In a robot's gripper an idler gear passes half the servo's torque to one finger. You are designing the fixed axle it runs on. One a robot, 30 a year.

It stands in a 3 mm plate of 6061 aluminium (yield about 275 MPa); we'll ream the hole to suit you. The gear has a 4.05 mm bore and is 4 mm wide, and its lower face must run 2.8 mm above the plate. The servo's case hangs 6.2 mm above that lower face, so there is little room on top. Nothing may stick out below the plate.

When the servo stalls, the two meshing gears together push the idler sideways with about 350 N. The gear turns slowly, back and forth, and has to come off for service.

The weak place is the thin soft plate, not the pin. The 350 N acts 6.3 mm above the plate's middle, a moment of 2,200 N mm over only 3 mm of depth. With a 4 mm foot the hole's edge would see about 400 MPa, well over the plate's yield. An 8 mm foot halves that, and an 11 mm collar resting on the plate takes more of the tilt. The foot is 0.03 mm oversize for pressing in and ends flush below.

The collar is 2.8 mm high and so sets the gear's height. The journal is 4 mm. At its root the stress is 350 × 2 / 6.3 = 111 MPa, which free-cutting steel bears easily. It is turned from bar and blackened.

Under the servo 2.2 mm is left above the gear. An M3 button head, 1.65 mm high, would fit there, but its thread would leave the 4 mm journal a wall of only 0.5 mm, and the gear, rubbing back and forth, could loosen it. A groove for a 0.6 mm E-clip avoids both: the stud ends 5.6 mm above the gear's lower face, 0.6 mm clear. The clip leaves the gear 0.1 to 0.15 mm of end play, since its groove is 0.05 mm wider than the clip.

CAD program (CadQuery, mm):

```python
"""Idler stud. Z is 0 at the gear's lower face; the plate's top lies at -2.8."""

import cadquery as cq

LEAF = 2
GEAR_W = 4
GEAR_BORE = 4
STUD_TIGHT = 0.03
IDLER_FOOT = 8
PALM_T = 3
WASHER_T = 0.8
LEAD_IN = 0.3
COLLAR_T = WASHER_T + LEAF

CLIP_T, CLIP_PLAY = 0.6, 0.1  # DIN 6799
CLIP_Z = GEAR_W + CLIP_PLAY

foot = (
    cq.Workplane("XY", origin=(0, 0, -COLLAR_T - PALM_T))
    .circle((IDLER_FOOT + STUD_TIGHT) / 2)
    .extrude(PALM_T)
    .faces("<Z")
    .chamfer(LEAD_IN)
)
collar = cq.Workplane("XY", origin=(0, 0, -COLLAR_T)).circle(11 / 2).extrude(COLLAR_T)
journal = (
    cq.Workplane("XY")
    .circle(GEAR_BORE / 2)
    .extrude(CLIP_Z + CLIP_T + 0.9)
    .faces(">Z")
    .chamfer(0.1)
)

# the groove for an E-clip
groove = (
    cq.Workplane("XY", origin=(0, 0, CLIP_Z))
    .circle(GEAR_BORE / 2 + 1)
    .circle(3.2 / 2)
    .extrude(CLIP_T + 0.05)
)

result = foot.union(collar).union(journal).cut(groove)
```
